- A spraying drone's arm folds by hand through 128° on a steel pin. This part is the bearing between pin and arm, one at each end of the arm's tongue.
- Pin: 13.98 mm, hardened and ground.
- Tongue: aluminium, 53 mm high, with a 17 mm reamed bore right through.
- The tongue swings in a fork with a gap of 55.4 mm. Aluminium must not rub on aluminium there.
- Load: 437 N m tips the tongue on the pin at full thrust. The two bearings share it as a couple.
- A few folds a day, in dust, rain and fertiliser, with no greasing.
- 2,400 a year.

The movement is slow and rare but the load is high, so a plain bearing suits better than rollers. Phosphor bronze runs on a hard pin and stands the wet. At this size it is one turning from bar.

Length sets the load. With 16 mm bushes flush to the tongue's ends, their centres are 37 mm apart. Each carries 437 / 0.037 = 11.8 kN, or 53 MPa over 14 x 16 mm. Longer bushes would bring the centres together and raise the force, though it would spread over more bronze: at 20 mm it is 13.2 kN and 47 MPa. The bronze's yield lies well above 53 MPa, so I keep the bushes short and spare the pin, which bends less. The tongue's bore bears it too, at 43 MPa instead of 39.

The outside is 17.04 mm, a 0.04 mm press in the tongue, with a 1 mm lead to start it straight. Pressing closes the bore, so I turn that to 14.06 mm.

A flange 22 mm across and 1 mm thick keeps the tongue off the fork. Two flanges make the tongue 55 mm high and leave 0.4 mm of play in the gap. A chamfer 1.5 mm long and 0.5 mm deep leads the pin into the first bush. It reaches the second from the plain end, where the 0.6 mm chamfer on the pin's own tip leads it in.

The model, in CadQuery:

```python
"""Fold bush."""

import cadquery as cq


def turned(profile):
    """Revolves a profile of (radius, z) about z."""
    return cq.Workplane("XZ").polyline(profile).close().revolve(360, (0, 0), (0, 1))


PIN_D = 14
BUSH_D, BUSH_L, BUSH_FLANGE = 17, 16, (22, 1)
BUSH_SEAT, BUSH_BORE = BUSH_D / 2 + 0.02, PIN_D + 0.06  # the bore closes by the press
FOLD_BUSH = [(BUSH_BORE / 2, -BUSH_L), (BUSH_SEAT - 0.4, -BUSH_L), (BUSH_SEAT, -BUSH_L + 1), (BUSH_SEAT, 0), (BUSH_FLANGE[0] / 2, 0), (BUSH_FLANGE[0] / 2, BUSH_FLANGE[1]),
             (BUSH_BORE / 2 + 0.5, BUSH_FLANGE[1]), (BUSH_BORE / 2, -0.5)]

result = turned(FOLD_BUSH)
```
